The brush roller of a floor robot runs in a housing that floats with the floor and passes dirt rearward. Datum: the middle of the roller's axis, 18 mm above the floor.

- Roller: 38.4 mm across, 147 long, taken out from below. Its necks, 9.6 across, pass through both ends of the housing; on the right a driving square follows, 11.6 over its corners.
- Left end: a bearing block 14 x 14 x 6, from 80.2 to 86.2.
- Right end: a gear case with its motor bolts to a face at 80, by 2.2 mm screws 26 ahead and 6.4 up, and 9.1 ahead and 25.2 up.
- Four chassis posts, 6.4 to 6.7 across: 31 to each side, 29.5 ahead; 66 to each side, 28 behind. Washers on them lie 8.5 up; the chassis floor is 6 down. Float: 4.5 up, 1.5 down.
- A soft cuff, 63.2 x 15.7 inside, grips the last 2.8 of a spout that ends 25.6 behind; it reaches from 6.7 to 22.4 up.
- A guard's hooks, 9 wide, catch at 50 to each side, front and rear, 9.5 up, with barbs 22.4 to 23.8 from the axis.
- The water pump's lead, two cores 1.1 thick side by side, crosses over the roller 38 to the right and 32 up, held in a fork on the housing.

Yearly need: 50,000.

An arch of 20.5 mm inner radius leaves 1.3 mm round the roller, so air has to pass along the bristles. I mould it in ABS with 2 mm walls, open below, where roller and bearing block go in.

The float needs no separate guides. Four sleeves slide on the posts with about 0.5 mm of play, enough to let the housing tilt a little. Their tops stand 4.5 mm under the washers and the housing's foot 1.5 mm above the chassis, which sets both ends of the travel.

The spout at the rear is a rectangle with an opening of about 59 × 11.5 mm. The right end is at least 2.4 mm thick, because the motor hangs from it. The left end forms a pocket round the bearing block, open downward.

Ledges 12 mm wide on both flanks give the guard's hooks their catch. Spout and gear face look sideways, so each gets a slide in the mould.

CAD program (CadQuery, mm):

```python
"""Roller housing. x runs to the right, y ahead and z up from the floor; the brief's datum lies at y = -26, z = 18."""

import math
import cadquery as cq

WALL = 2
DRAFT = 0.6  # degrees
CORNER_R, RIB_R = 1, 0.6  # inside corners between walls, and at the roots of ribs and bosses
BOSS = 6.4
SMALL_CLEAR = 2.4
BELLY = 10
FLOOR = BELLY + WALL
PINION_Z = 12
FIRST_Z = 42
IDLER_Z = 32
ROLLER_GEAR_Z = 26
FINE = 0.5
MIDDLE = 0.6
FIRST_X = FINE * (PINION_Z + FIRST_Z) / 2
IDLER_X = FIRST_X + MIDDLE * (PINION_Z + IDLER_Z) / 2
ROLLER_L = IDLER_X + MIDDLE * (IDLER_Z + ROLLER_GEAR_Z) / 2
ROLLER_CASE_SCREWS = [(20.5, 12.6), (20.5, -12.6), (36.5, 11), (36.5, -11)]
ROLLER_Y = -26
ROLLER_R = 19.2
BITE = 1.2  # the bristles are bent this far by the floor, on which the guard's skids ride
ROLLER_Z = ROLLER_R - BITE
HOOD_IN, HOOD_HALF, DRIVE_X, DRIVE_RISE = 20.5, 77.4, 80, 42
SINK = 1.5
SLEEVE_TOP = 22
POSTS = [(31, 3.5), (-31, 3.5), (66, -54), (-66, -54)]
HOOD_FOOT = FLOOR + SINK
LATCH_X = 50
CATCH_Z = 27.5
BLOCK = 14
BLOCK_X = -80.2
OUTLET_HALF, OUTLET_Z, OUTLET_Y = 32, (24.3, 40.8), -51.6
PUMP_FORK = (38, ROLLER_Y, 50)


def polar(radius, angle, x=0, y=0):
    return x + radius * math.cos(math.radians(angle)), y + radius * math.sin(math.radians(angle))


def at_foot():
    return cq.Workplane("XY", origin=(0, 0, HOOD_FOOT))


def blocks(w, h, places, top):
    """Rectangular blocks that stand on the housing's foot, where their sizes hold, and narrow upwards by the draft."""
    return at_foot().pushPoints(places).rect(w, h).extrude(top - HOOD_FOOT, taper=DRAFT)


def rounded(w, h, r):
    return cq.Sketch().rect(w, h).vertices().fillet(r)


ROLLER_CASE = cq.Plane(
    origin=(DRIVE_X, *polar(ROLLER_L, DRIVE_RISE, ROLLER_Y, ROLLER_Z)),
    xDir=(0, *polar(-1, DRIVE_RISE)),
    normal=(1, 0, 0),
)


def arch(r, half):
    """The roller's housing section, in y and z, extruded to both sides."""
    left, right = polar(r, 179, ROLLER_Y, ROLLER_Z), polar(r, 1, ROLLER_Y, ROLLER_Z)
    return (
        cq.Workplane("YZ", origin=(-half, 0, 0))
        .moveTo(*right)
        .threePointArc((ROLLER_Y, ROLLER_Z + r), left)
        .lineTo(left[0] - 0.13, HOOD_FOOT)
        .lineTo(right[0] + 0.13, HOOD_FOOT)
        .close()
        .extrude(2 * half)
    )


def housing_body(inset=0):
    half = HOOD_HALF + WALL + 0.4 - inset * 1.2
    body = arch(HOOD_IN + WALL - inset, half + 1).intersect(blocks(2 * half, 100, [(0, ROLLER_Y)], 50))
    if inset:
        body = (
            body.edges()
            .filter(lambda e: abs(e.Center().x) > half - 1 and e.Center().z > HOOD_FOOT + 1)
            .fillet(CORNER_R)
        )
    return body


def housing_pockets():
    """What is hollowed out of the housing from below: the roller's room, its necks' slots and the bearing block's seat."""
    return [
        housing_body(WALL),
        *(
            blocks(abs(x), 2 * half, [(x / 2, ROLLER_Y)], ROLLER_Z + half)
            for x, half in ((BLOCK_X, 5.8), (HOOD_HALF + 5, 6.4))
        ),
        blocks(6.8, BLOCK + 0.4, [(BLOCK_X - 3.1, ROLLER_Y)], ROLLER_Z + BLOCK / 2 + 0.1),
    ]


def drive_plate():
    """The housing's right end, which carries the gear case."""
    plate = [(ROLLER_Y - 20, HOOD_FOOT), (ROLLER_Y - 19.8, 24), (-21, 47.3), (-13.5, 47.3), (4, 27.8), (4.2, HOOD_FOOT)]
    x0, x1 = HOOD_HALF - 0.3, DRIVE_X + 5
    return (
        cq.Workplane("YZ", origin=(HOOD_HALF - 2, 0, 0))
        .polyline(plate)
        .close()
        .extrude(DRIVE_X - HOOD_HALF + 2)
        .intersect(blocks(x1 - x0, 80, [((x0 + x1) / 2, -20)], 50))
    )


# Body, drive plate and the bearing block's housing
block_x0, block_x1 = BLOCK_X - 8.8, -HOOD_HALF - 1
block_housing = (
    cq.Workplane("XY", origin=((block_x0 + block_x1) / 2, ROLLER_Y, HOOD_FOOT))
    .placeSketch(rounded(block_x1 - block_x0, BLOCK + 4.4, 1))
    .extrude(ROLLER_Z + BLOCK / 2 + 2.1 - HOOD_FOOT, taper=DRAFT)
)
housing = housing_body().union(drive_plate()).union(block_housing)

# Roots of the bearing block's housing and of the drive plate
block_root = cq.selectors.BoxSelector((-80, -36, 14), (-79.5, -16, 28))
plate_root = cq.selectors.BoxSelector((77, -20, 14), (77.4, -3, 35))
housing = housing.edges(block_root + plate_root).fillet(RIB_R)

# Outlet
outlet = (
    cq.Workplane("XZ", origin=(0, ROLLER_Y, sum(OUTLET_Z) / 2))
    .placeSketch(rounded(2 * OUTLET_HALF, OUTLET_Z[1] - OUTLET_Z[0], 2.5))
    .extrude(ROLLER_Y - OUTLET_Y, taper=DRAFT)
)
housing = housing.union(outlet)

# Catches, and the posts' sleeves with their ribs
rib_places = [(x, y - math.copysign(6, y - ROLLER_Y)) for x, y in POSTS]
housing = (
    housing.union(blocks(12, 2 * HOOD_IN + 5.4, [(-LATCH_X, ROLLER_Y), (LATCH_X, ROLLER_Y)], CATCH_Z))
    .union(blocks(2, 8, rib_places, SLEEVE_TOP - 2))
    .union(at_foot().pushPoints(POSTS).circle(10.8 / 2).extrude(SLEEVE_TOP - HOOD_FOOT, taper=DRAFT))
)

# Pump fork, 1.4 x 5 at its tips
fork_root = ROLLER_Z + HOOD_IN + 0.5
fork_height = PUMP_FORK[2] + 3 - fork_root
spread = 2 * fork_height * math.tan(math.radians(DRAFT))
fork = (
    cq.Workplane("XY", origin=(PUMP_FORK[0], PUMP_FORK[1], fork_root))
    .pushPoints([(-2.2, 0), (2.2, 0)])
    .rect(1.4 + spread, 5 + spread)
    .extrude(fork_height, taper=DRAFT)
)
housing = housing.union(fork)

for hollow in housing_pockets():
    housing = housing.cut(hollow)

# Outlet's passage
passage_z0, passage_z1 = OUTLET_Z[0] + 2.4, OUTLET_Z[1] - 2.6
passage = (
    cq.Workplane("ZX", origin=(0, OUTLET_Y, (passage_z0 + passage_z1) / 2))
    .placeSketch(rounded(passage_z1 - passage_z0, 2 * (OUTLET_HALF - 2.6), 2))
    .extrude(ROLLER_Y - 4 - OUTLET_Y, taper=DRAFT)
)
housing = housing.cut(passage)

# Bores of the sleeves and holes for the gear case's screws
sleeve_bores = at_foot().pushPoints(POSTS).circle((BOSS + 0.75) / 2).extrude(SLEEVE_TOP - HOOD_FOOT, taper=DRAFT)
drive_screws = (
    cq.Workplane(ROLLER_CASE)
    .pushPoints(ROLLER_CASE_SCREWS[:2])
    .circle(SMALL_CLEAR / 2)
    .extrude(-(DRIVE_X - HOOD_HALF + 1))
)
housing = housing.cut(sleeve_bores).cut(drive_screws)

result = housing
```
